- Carries every unit of a tracked pool cleaner; 20,000 a year.
- Datum: x forward, y left, z up from the pool floor.
- Wheel axles on blocks 33 × 12 × 14, centred at (110, −62), (−110, −62) and (0, 62), z 80; screws at x ±11; heels reach 20 inboard. Idler block hangs at (0, −62, 40).
- Shaft-bearing screws: (55 ±22.5, ±61), seats at z 76.
- Turbine cover, 84 × 28: (55, −30, 80); screws (104.5, −30), (33, −8.5).
- Suction tube, 55 bore: (−35, 0, 52); screws ±30 both ways.
- Manifold peg, 4.4: (−97, 0, 52). Jet ball, 13: (−134, 0, 68); screws ±12.5 vertically.
- Brass ballast, 45 × 22 × 22, kept dry, low at right rear.
- Top cover, 4 thick, meets it at z 92; its tab fills a gap in the right wall, x 30 to 70, down to z 62, astride the shaft.
- Wheel guards start at y ±74.6; 20 mm stays clear below.
- Any wheel may carry 31 N at y ±91.5. Chlorine, sun.

So many seats in one piece call for a moulding. ASA stands the sun. The mould parts at the rim, a core forms the inside, and one slide forms the jet's pocket.

The tub is 148 mm wide with 3.7 mm walls. Its sides step in below a shelf, under which the idler's block hangs. Notches for axles and shaft open upward, so these drop in; they flare at 4 degrees, where the mould's halves shut on each other.

A wheel's 31 N acts 29.5 mm outside its screws. Hollow piers under the heels move the tilting edge to 20 mm inboard of them: the two screws then pull 31 × 49.5/20 = 77 N. Tapered dowels round them locate the blocks without play.

The intake narrows from 70 mm, 26 mm above the pool floor, to the tube's 55. The ballast lies in a box with walls of about 2.4 mm, open at the top for a sealed lid. Slots drain the floor.

The model, in CadQuery:

```python
"""Frame."""

import math
import cadquery as cq

DRAFT, FINE_DRAFT, SHUT_OFF = 1.0, 0.6, 4  # the last where the mould's halves shut on each other
WALL_FILLET = 2
PILOT_D = 3.3
BOSS_D = 8.6
PILOT_DEPTH = 15
AXLE_PILOT_DEPTH = 17.5
CONE_D, CONE_H, CONE_ANGLE = 7.2, 2, 10  # tapered dowels round the screws of axles and bearing carriers, which draw them home without play
WHEELBASE, AXLE_Z, TREAD = 220, 80, 3
IDLER_R = 37
IDLER_Z = TREAD + IDLER_R
BLOCK_Y = 62
BLOCK_W = 12
BLOCK_H = 14
BLOCK_PITCH = 22
HEEL_L, HEEL_W, PIER_WALL, SADDLE_Y = 20, 12, 2.6, 71  # the heel runs inboard from the middle of the block
NECK_D = 13.6
MODULE = 1
PINION_TEETH = 10
RING_TEETH = 120
GEAR_CENTRES = MODULE * (RING_TEETH - PINION_TEETH) / 2
FRONT_X, REAR_X = WHEELBASE / 2, -WHEELBASE / 2
SHAFT_X = FRONT_X - GEAR_CENTRES
LEFT_X = SHAFT_X - GEAR_CENTRES
ROTOR_Y = -30
ROTOR_HUB_D = 19
CARRIER_Y = 61
CARRIER_PITCH = 45
CARRIER_EAR = 4
HOOD_R = 42
HOOD_W = 28
HOOD_WALL = 3
HOOD_SCREWS = [(SHAFT_X + HOOD_R + 7.5, ROTOR_Y), (SHAFT_X - 22, ROTOR_Y + HOOD_W / 2 + 7.5)]
HALF_W, RIM_Z, CORNER_R, FRAME_WALL = 74, 92, 12, 3.7
NOSE_X, NOSE_SLANT, STERN_X, STERN_SLANT = 116, -0.35, -153, 0.24
FLOOR_Z, SHELF_BEND = 34, 70
HULL = [(FLOOR_Z - FRAME_WALL, 27, 14), (51, 22, 2), (56, 1, 1), (RIM_Z, 0, 0)]
HULL_ROOM = [(FLOOR_Z, 29.9, 16.1), (54, 25, 5), (59, 4.6, 4.6), (RIM_Z + 1, FRAME_WALL, FRAME_WALL)]
MOUTH_D = 70
MOUTH_Z = 26
THROAT_D = 55
TUBE_FOOT_Z = 52
TUBE_PITCH = 60
SKIRT_FROM, SKIRT_TO, SKIRT_Z, SHAFT_SLOT = 30, 70, 62, 15
SIDE_RIBS, NOSE_RIBS, STERN_RIBS = [(-78, -1), (21, -1), (88, -1), (-95, 1), (22, 1)], (-30, 42), (-38, 30)
BALLAST_L, BALLAST_W, BALLAST_H, BALLAST_X, BALLAST_Y = 45, 22, 22, -79, -25.5
BALLAST_PLAY = 0.3
BOX_WALL = 2.4
LID_SPIGOT = 0.8
DRAINS, FLOOR_RIBS, FLOOR_RIB_H = [(-113, 24), (-81, 24), (31, 26), (53, 26), (76, 26)], (20, 42, 64, 87), 20
PAD_X, PAD_T, POCKET_W, POCKET_TOP = -134, 3, 19, 87
COVER_WALL = 4
TUBE_X, MAST_X = -35, -97
MANIFOLD_FOOT_Z = 52
PEG_D = 4.4
THRUST_Z = 68
BALL_R = 6.5
RETAINER_PITCH = 25


def slope(degrees):
    return math.tan(math.radians(degrees))


def level(z, x=0, y=0):
    return cq.Location((x, y, z))


def turned(x, y, angle):
    return cq.Location((x, y, 0), (0, 0, 1), angle)


def facing(origin, way):
    """A plane whose normal is the level direction way, and whose y points up."""
    return cq.Location(cq.Plane(origin, cq.Vector(0, 0, 1).cross(cq.Vector(way)), way))


def outline(corners):
    """A wire through (x, y) corners; a third number rounds that corner."""
    clockwise = sum(a[0] * b[1] - b[0] * a[1] for a, b in zip(corners, [*corners[1:], corners[0]])) < 0
    points = [cq.Vector(c[0], c[1], 0) for c in (corners[::-1] if clockwise else corners)]
    face = cq.Face.makeFromWires(cq.Wire.makePolygon(points, close=True))
    for c in corners:
        if len(c) > 2:
            corner = cq.Vector(c[0], c[1], 0)
            face = face.fillet2D(c[2], [min(face.Vertices(), key=lambda v: (v.Center() - corner).Length)])
    return face.outerWire()


def oblong(length, width, radius=0, x=0, y=0):
    return outline([(x + a * length / 2, y + b * width / 2, radius)[: 3 if radius else 2] for a, b in ((-1, -1), (1, -1), (1, 1), (-1, 1))])


def slot(length, width, angle=0):
    return cq.Workplane().slot2D(length, width, angle).val()


def pad(wire, at, height, draft=0):
    """Extrudes an outline from a plane, narrowing by the draft; a negative height goes the other way."""
    rise = abs(height)
    if draft < 0:
        end = wire.offset2D(rise * slope(-draft), "intersection")[0]
        body = cq.Solid.makeLoft([wire, end.moved(level(rise))])
    else:
        body = cq.Workplane().add(wire).toPending().extrude(rise, taper=draft).val()
    if height < 0:
        body = body.mirror("XY")
    return body.moved(at)


def turn(profile, at=level(0)):
    """Revolves (radius, height) corners about the normal of a plane."""
    wire = outline(profile).moved(facing((0, 0, 0), (0, -1, 0)))
    return cq.Workplane("XZ").add(wire).toPending().revolve(360, (0, 0, 0), (0, 1, 0)).val().moved(at)


def pin(at, d, height, draft=0):
    """A round boss or hole, d across at the plane, that narrows by the draft."""
    return turn([(0, 0), (d / 2, 0), (d / 2 - abs(height) * slope(draft), height), (0, height)], at)


def copies(body, places):
    """The body at each of the points or locations."""
    return cq.Workplane().pushPoints(places).eachpoint(lambda place: body.moved(place))


def screw_bosses(body, places, foot, top, depth=PILOT_DEPTH, cone=0):
    """Bosses with pilot holes, and with a tapered dowel of that height; tall ones are cored out from below."""
    body = body.union(copies(pin(level(top), BOSS_D, foot - top, -FINE_DRAFT), places))
    if cone:
        body = body.union(copies(pin(level(top), CONE_D, cone, CONE_ANGLE), places))
    pilot = [(0, cone), (PILOT_D / 2 + 0.4, cone), (PILOT_D / 2, cone - 0.8), (PILOT_D / 2 - 0.15, -depth), (0, -depth)]
    body = body.cut(copies(turn(pilot, level(top)), places))
    if top - foot > depth + 4:
        body = body.cut(copies(pin(level(foot - 6), 4.4, top - depth - foot + 4, FINE_DRAFT), places))
    return body


def nose_x(y):
    return NOSE_X + NOSE_SLANT * y


def stern_x(y):
    return STERN_X + STERN_SLANT * y


def plan(side, end, corner):
    """The body seen from above: long on the track's side, short on the single wheel's."""
    y, fore, aft = HALF_W - side, end * math.hypot(1, NOSE_SLANT), end * math.hypot(1, STERN_SLANT)
    return outline([(stern_x(-y) + aft, -y, corner), (nose_x(-y) - fore, -y, corner), (nose_x(y) - fore, y, corner), (stern_x(y) + aft, y, corner)])


def hull(rows, corner, radii):
    """radii: of the edge round the floor, and of the two bends of the shelf."""
    def sections(*rows):
        return [plan(row.y, row.z, corner).moved(level(row.x)) for row in rows]

    start, *bends, top = [cq.Vector(*row) for row in rows]
    lofts = []
    for before, bend, after, radius in zip([start, *bends], bends, [*bends[1:], top], radii[1:]):
        ways = [(row - bend) * (1 / math.hypot(row.x - bend.x, row.y - bend.y)) for row in (before, after)]
        into, out = [bend + way * (radius * slope(SHELF_BEND / 2)) for way in ways]
        lofts.append(cq.Solid.makeLoft(sections(start, into), True))
        lofts.append(cq.Solid.makeLoft(sections(into, (into + bend * 2 + out) * 0.25, out)))
        start = out
    lofts.append(cq.Solid.makeLoft(sections(start, top), True))
    body = cq.Workplane(obj=lofts[0])
    for part in lofts[1:]:
        body = body.union(part)
    return body.faces("<Z").edges().fillet(radii[0])


def u_notch(width):
    """Open upward, round about the origin."""
    r, h = width / 2, 30
    flare = h * slope(SHUT_OFF)
    return cq.Workplane().moveTo(-r, 0).threePointArc((0, -r), (r, 0)).lineTo(r + flare, h).lineTo(-r - flare, h).close().val()


def skirt_outline(top):
    """The gap in the frame's right wall, or the tab of the cover that fills it."""
    flare = (top - SKIRT_Z) * slope(SHUT_OFF)
    return outline([(SKIRT_FROM, SKIRT_Z), (SKIRT_TO, SKIRT_Z), (SKIRT_TO + flare, top), (SKIRT_FROM - flare, top)])


def frame_notches(reach):
    """The gaps in the side walls for the axles, the shaft and the cover's skirt."""
    notches = cq.Workplane()
    for x, side, width in ((FRONT_X, -1, NECK_D + 0.4), (REAR_X, -1, NECK_D + 0.4), (LEFT_X, 1, NECK_D + 0.4), (SHAFT_X, 1, SHAFT_SLOT)):
        notches.add(pad(u_notch(width), facing((x, side * (HALF_W - 5), AXLE_Z), (0, side, 0)), reach))
    notches.add(pad(skirt_outline(RIM_Z + 15), facing((0, 5 - HALF_W, 0), (0, -1, 0)), reach))
    return notches


def axle_rib(foot, top):
    """It ties a boss to the side wall, and stiffens it against the pull of its screw."""
    wall = HALF_W - BLOCK_Y - 2
    rib = pad(outline([(-BLOCK_W / 2 - 2.5, foot - 1.5), (wall, foot + 3), (wall, top), (-BLOCK_W / 2, top)]), facing((0, 2, 0), (0, -1, 0)), 4)
    return rib.intersect(pad(oblong(40, 2.3), level(foot - 2), 30, FINE_DRAFT))


def heel_pier():
    """The heel of an axle bears on it; y runs outward."""
    inner, outer, top = BLOCK_Y - HEEL_L, BLOCK_Y - BLOCK_W / 2, AXLE_Z - BLOCK_H / 2
    pier = pad(oblong(HEEL_W, outer - inner, 2, 0, (inner + outer) / 2), level(top), FLOOR_Z - 1 - top, -FINE_DRAFT)
    return pier.cut(pad(oblong(HEEL_W - 2 * PIER_WALL, outer - inner - 2 * PIER_WALL, 1, 0, (inner + outer) / 2), level(top), FLOOR_Z - 1 - top, FINE_DRAFT))


def ballast_plan(more=0, corner=0):
    """The ballast seen from above, or an outline so much larger; its rear end follows the slant of the stern."""
    y, rear = BALLAST_W / 2 + more, -BALLAST_L - more * math.hypot(1, STERN_SLANT)
    return outline([(*point, corner) if corner else point for point in ((more, -y), (more, y), (rear + STERN_SLANT * y, y), (rear - STERN_SLANT * y, -y))])


BOX_H = BALLAST_H + BALLAST_PLAY + LID_SPIGOT
TOP_AXLES = [(FRONT_X, -1), (REAR_X, -1), (LEFT_X, 1)]
AXLE_SCREWS = [(x + end * BLOCK_PITCH / 2, side * BLOCK_Y) for x, side in TOP_AXLES for end in (-1, 1)]
IDLER_SCREWS = [(end * BLOCK_PITCH / 2, -BLOCK_Y) for end in (-1, 1)]
CARRIER_SCREWS = [(SHAFT_X + end * CARRIER_PITCH / 2, side * CARRIER_Y) for side in (-1, 1) for end in (-1, 1)]
TUBE_SCREWS = [(TUBE_X + a * TUBE_PITCH / 2, b * TUBE_PITCH / 2) for a in (-1, 1) for b in (-1, 1)]
RETAINER_SCREWS_Z = [THRUST_Z + end * RETAINER_PITCH / 2 for end in (-1, 1)]

tight, wide, shelf_z, lip = WALL_FILLET, WALL_FILLET + FRAME_WALL, 55, MOUTH_D / 2
within = hull([(z + 1.5, side + 1.5, end + 1.5) for z, side, end in HULL], CORNER_R, (2 * tight,) * 3)

# it stands above the rim and locates the cover
face = -COVER_WALL - 0.3
rib = pad(
    outline([(-2.6, shelf_z + 2), (-9, shelf_z + 1), (-7, RIM_Z + 3), (face - 1.3, RIM_Z + 3), (face, RIM_Z + 1), (face, RIM_Z), (-2, RIM_Z - 1)]),
    facing((0, 2, 0), (0, -1, 0)),
    4,
).intersect(pad(oblong(30, 2.8), level(shelf_z), 50, FINE_DRAFT))
end_rib = rib.fuse(
    pad(outline([(-3.2, shelf_z + 2), (-9, shelf_z + 2), (-9.4, 44), (-7.6, 44), (-3.6, 51)]), facing((0, 1.4, 0), (0, -1, 0)), 2.8)
)

flank = [(3.4, 0), (1.2, 2.6, WALL_FILLET), (1.2, HALF_W)]  # it flares into the well
floor_rib = pad(outline([*flank, *((-x, *rest) for x, *rest in flank[::-1])]), level(FLOOR_Z + FLOOR_RIB_H), -FLOOR_RIB_H - 1, -FINE_DRAFT)
inner_walls = (
    cq.Workplane(obj=pad(oblong(30, POCKET_W + 2 * PAD_T + 2, 0, PAD_X + PAD_T - 15), level(FLOOR_Z), POCKET_TOP + PAD_T - FLOOR_Z))
    .intersect(pad(oblong(60, POCKET_W + 2 * PAD_T + 2, 0, PAD_X), level(FLOOR_Z), 70, DRAFT))
    .union(copies(heel_pier(), [turned(x, 0, 90 - 90 * side) for x, side in TOP_AXLES]))
    .union(pad(ballast_plan(BALLAST_PLAY + BOX_WALL, 2), level(FLOOR_Z + BOX_H, BALLAST_X, BALLAST_Y), -BOX_H - 1, -FINE_DRAFT))
    .union(copies(floor_rib, [(x, ROTOR_Y + HOOD_W / 2 - 1) for x in FLOOR_RIBS]))  # from the turbine well to the left wall
    .intersect(within)
)

# the neck of the idler's axle bears up against it
saddle = pad(oblong(NECK_D + 4, 2.6), level(IDLER_Z + 3, 0, -SADDLE_Y), shelf_z + 3.5 - IDLER_Z - 3, -FINE_DRAFT).cut(
    pin(facing((0, 0, IDLER_Z), (0, -1, 0)), NECK_D, HALF_W)
)

end_places = [
    cq.Location(cq.Plane((edge(y), y, 0), (way, -way * slant, 0), (0, 0, 1)))
    for edge, slant, way, ys in ((nose_x, NOSE_SLANT, 1, NOSE_RIBS), (stern_x, STERN_SLANT, -1, STERN_RIBS))
    for y in ys
]
frame = (
    hull(HULL, CORNER_R, (wide, tight, wide))
    .cut(hull(HULL_ROOM, CORNER_R - FRAME_WALL, (tight, wide, tight)))
    .union(copies(rib, [turned(x, side * HALF_W, 90 * side) for x, side in SIDE_RIBS]))
    .union(copies(end_rib, end_places))
    .cut(frame_notches(8))
    .union(inner_walls)
    .union(saddle)
    .cut(pad(ballast_plan(BALLAST_PLAY), level(FLOOR_Z, BALLAST_X, BALLAST_Y), BOX_H, -FINE_DRAFT))
)

# pocket for the thrust jet in the rear wall
pocket = [(-POCKET_W / 2 - 1, MOUTH_Z), (POCKET_W / 2 + 1, MOUTH_Z), (POCKET_W / 2, POCKET_TOP, 6), (-POCKET_W / 2, POCKET_TOP, 6)]
frame = frame.cut(pad(outline(pocket), facing((PAD_X, 0, 0), (-1, 0, 0)), 30, -DRAFT))
for z, d in ((THRUST_Z, 2 * BALL_R + 0.5), *((z, 3.9) for z in RETAINER_SCREWS_Z)):
    frame = frame.cut(pin(facing((PAD_X, 0, z), (1, 0, 0)), d, PAD_T, DRAFT))

# intake, narrowing from the suction opening to the throat
throat = THROAT_D / 2
frame = frame.union(
    turn([(0, MOUTH_Z), (lip + 2.6, MOUTH_Z, 1), (lip + 3, FLOOR_Z - 2), (lip + 1, FLOOR_Z), (throat + 3, TUBE_FOOT_Z - 4), (throat + 2.9, TUBE_FOOT_Z),
          (throat + 1.5, TUBE_FOOT_Z), (throat + 1.3, TUBE_FOOT_Z + 1.5), (0, TUBE_FOOT_Z + 1.5)], level(0, TUBE_X))
).cut(
    turn([(0, MOUTH_Z), (lip, MOUTH_Z), (lip - 0.3, FLOOR_Z - 3, 6), (throat + 0.2, TUBE_FOOT_Z - 5, 8), (throat, TUBE_FOOT_Z + 2), (0, TUBE_FOOT_Z + 2)], level(0, TUBE_X))
)

# turbine well with its drain slots
well = level(AXLE_Z, SHAFT_X, ROTOR_Y)
spread = 2 * (AXLE_Z - FLOOR_Z + 1) * slope(FINE_DRAFT)
frame = (
    frame.union(pad(oblong(2 * HOOD_R + spread, HOOD_W + spread, 4), level(FLOOR_Z - 1, SHAFT_X, ROTOR_Y), AXLE_Z - FLOOR_Z + 1, FINE_DRAFT))
    .cut(pad(oblong(2 * (HOOD_R - HOOD_WALL), HOOD_W - 2 * HOOD_WALL, 1.5), well, FLOOR_Z - AXLE_Z, FINE_DRAFT))
    .cut(pin(facing((SHAFT_X, ROTOR_Y - HOOD_W / 2 - 1, AXLE_Z), (0, 1, 0)), ROTOR_HUB_D + 2, HOOD_W + 2))
    .cut(copies(pad(slot(17, 6, 90), level(FLOOR_Z), -FRAME_WALL, 2), [(SHAFT_X + 14 * i, ROTOR_Y) for i in range(-2, 3)]))
)

# bosses
idler_seat = IDLER_Z + BLOCK_H / 2
for places, top in ((AXLE_SCREWS, AXLE_Z - BLOCK_H / 2), (IDLER_SCREWS, idler_seat + AXLE_PILOT_DEPTH)):
    frame = frame.union(copies(axle_rib(shelf_z, top), [turned(x, y, math.copysign(90, y)) for x, y in places]))
frame = screw_bosses(frame, AXLE_SCREWS, shelf_z, AXLE_Z - BLOCK_H / 2, AXLE_PILOT_DEPTH, CONE_H)
frame = screw_bosses(frame, CARRIER_SCREWS, shelf_z, AXLE_Z - CARRIER_EAR, cone=CONE_H)
frame = screw_bosses(frame, TUBE_SCREWS, FLOOR_Z - 1, TUBE_FOOT_Z)
for (x, y), toward_well in zip(HOOD_SCREWS, (180, 270)):
    frame = frame.union(pad(oblong(4.4, 2, 0, 5.8), level(FLOOR_Z - 1) * turned(x, y, toward_well), AXLE_Z - FLOOR_Z - 4, 0.5))
frame = screw_bosses(frame, HOOD_SCREWS, FLOOR_Z - 1, AXLE_Z)

crown = idler_seat + AXLE_PILOT_DEPTH + 2
idler_boss = turn([(0, idler_seat), (BOSS_D / 2, idler_seat), (BOSS_D / 2 + 0.1, shelf_z), (BOSS_D / 2 - 0.1, crown, 1), (0, crown)])
frame = (
    frame.union(copies(idler_boss, IDLER_SCREWS))
    .union(copies(pin(level(idler_seat), CONE_D, -CONE_H, CONE_ANGLE), IDLER_SCREWS))
    .cut(copies(pin(level(idler_seat - CONE_H), PILOT_D, AXLE_PILOT_DEPTH + CONE_H, FINE_DRAFT), IDLER_SCREWS))
    .union(pin(level(MANIFOLD_FOOT_Z, MAST_X), PEG_D + 5, FLOOR_Z - 1 - MANIFOLD_FOOT_Z, -DRAFT))
    .cut(pin(level(MANIFOLD_FOOT_Z, MAST_X), PEG_D + 0.5, FLOOR_Z - MANIFOLD_FOOT_Z, FINE_DRAFT))
    .cut(copies(pad(slot(22, 6, 90), level(FLOOR_Z), -FRAME_WALL, 2), DRAINS))
)

result = frame
```
